A stiff battery pack of 0.2 kg, 70 mm long and 37.5 mm wide, sits in a bay in the underside of a floor robot, and this part closes the bay and carries the pack, whose lower face is 2.5 mm above the underside. From the bay's centre, the opening is 78 × 39.4 mm with 2 mm corner radii; at both ends a recess 10 mm wide and 4.3 mm deep runs out to a round end 51 mm from the centre, with a 2 mm pilot hole at 46 mm for the line's standard 2.6 × 8 mm screw (head 4.9 mm across, 2.2 mm high). Nothing may stand below the underside, which slides over door sills, and jolts are taken as ten times the pack's weight, 20 N, on top of the 7 N with which a squeezed foam pad above the pack always presses it down on this part; 100,000 are needed a year.

The plate fits within the pack's height above the underside, 2.5 mm. In plan it is 77.4 × 38.8 mm, with 0.3 mm all round, so that it drops in without fitting.

Carried between screws 92 mm apart, with the whole 27 N of jolt and foam taken in the middle, the plate sees 27 × 92/4 = 621 N mm. A flat plate of the full 2.5 mm has a section modulus of 38.8 × 2.5²/6 = 40 mm³, so the stress is 15 MPa, which ABS bears.

It is too limp, though. The stiff pack bears on a bowed plate with its rounded ends, on average 12 mm inside the screws. With ABS at 2200 MPa, a second moment of 38.8 × 2.5³/12 = 50.5 mm⁴ and the screws taken as hinges, the 27 N bow the plate's middle 13.5 × 12 × (3 × 92² − 4 × 12²)/(24 × 2200 × 50.5) = 1.5 mm below the underside, and the 9 N of pack and foam at rest bow it up to 0.5 mm, so a sill can catch its long edge. The door therefore has a rib 2 mm wide and 4 mm high on the inside along each long edge, where the pack's corners, rounded to 9.2 mm, clear it by 0.2 mm, so that the ribs also centre the pack. Between the ears its lower face also lies 0.5 mm above the underside, which leaves 2 mm of plate. The second moment is then about 167 mm⁴ and the sag in a jolt 1.5 × 50.5/167 = 0.45 mm, so the plate stays above the underside. This sum leaves out that the ears are only 9 mm wide, but also that the screws clamp them against their recesses, which more than makes up for it: of the 13.5 × 12 = 162 N mm in the plate's middle, about 13.5 × 12²/92 = 21 N mm are left. Even with the load in the middle, the stress is 621 × 4.5/167 = 17 MPa, and where the plate meets an ear it is 13.5 × 7.5/(9 × 2²/6) = 17 MPa, which ABS bears too.

The screw heads must not catch on a sill. Each ear is therefore a cup 4.3 mm high that fills its recess, with a 5.8 mm counterbore 2.3 mm deep. The head sits just below the surface, on 2 mm of material.

A plate with two ribs and two cups comes out of a plain two-part mould with no slides.

The part in CadQuery (millimetres):

```python
"""Battery door. The origin is in line with the bay's centre; the robot's underside is at z = 10, and z runs up into the robot."""

import cadquery as cq

DRAFT = 0.6
WALL = 2.5  # from the underside to the pack
THIN = 2  # under the screw heads
CLEAR = 2.9
FLOOR = 10
BAY_X = 39
BAY_W = 39.4
DOOR_SCREW_X = 46
DOOR_CUP = 14.3
RISE = 0.5  # of the plate's lower face above the underside, as room to sag
RIB_W, RIB_H = 2, 4  # beside the pack's rounded corners


def pair(*points):
    """Each point on the left, then its mirror image on the right."""
    return [(side * x, y) for x, y in points for side in (1, -1)]


PACK_Z = FLOOR + WALL

underside = cq.Workplane("XY", origin=(0, 0, FLOOR))

plate = underside.rect(2 * BAY_X - 0.6, BAY_W - 0.6).extrude(WALL).edges("|Z").fillet(2)
ribs = (
    cq.Workplane("XY", origin=(0, 0, PACK_Z))
    .pushPoints([(0, side * (BAY_W - 0.6 - RIB_W) / 2) for side in (1, -1)])
    .rect(2 * BAY_X - 6, RIB_W)
    .extrude(RIB_H, taper=DRAFT)
)
ears = (
    underside.pushPoints(pair(((BAY_X - 0.5 + DOOR_SCREW_X) / 2, 0)))
    .rect(DOOR_SCREW_X - BAY_X + 0.5, 9)
    .extrude(DOOR_CUP - FLOOR, taper=DRAFT)
)
sag = underside.rect(2 * BAY_X, BAY_W).extrude(RISE, taper=DRAFT)  # only the ears lie flush

cups = underside.pushPoints(pair((DOOR_SCREW_X, 0)))
part = (
    plate.union(ribs)
    .union(ears)
    .cut(sag)
    .union(cups.circle(9.4 / 2).extrude(DOOR_CUP - FLOOR, taper=DRAFT))
    .cut(cups.circle(5.8 / 2).extrude(DOOR_CUP - THIN - FLOOR, taper=DRAFT))
    .cut(cups.circle(CLEAR / 2).extrude(DOOR_CUP - FLOOR))
)

result = part
```
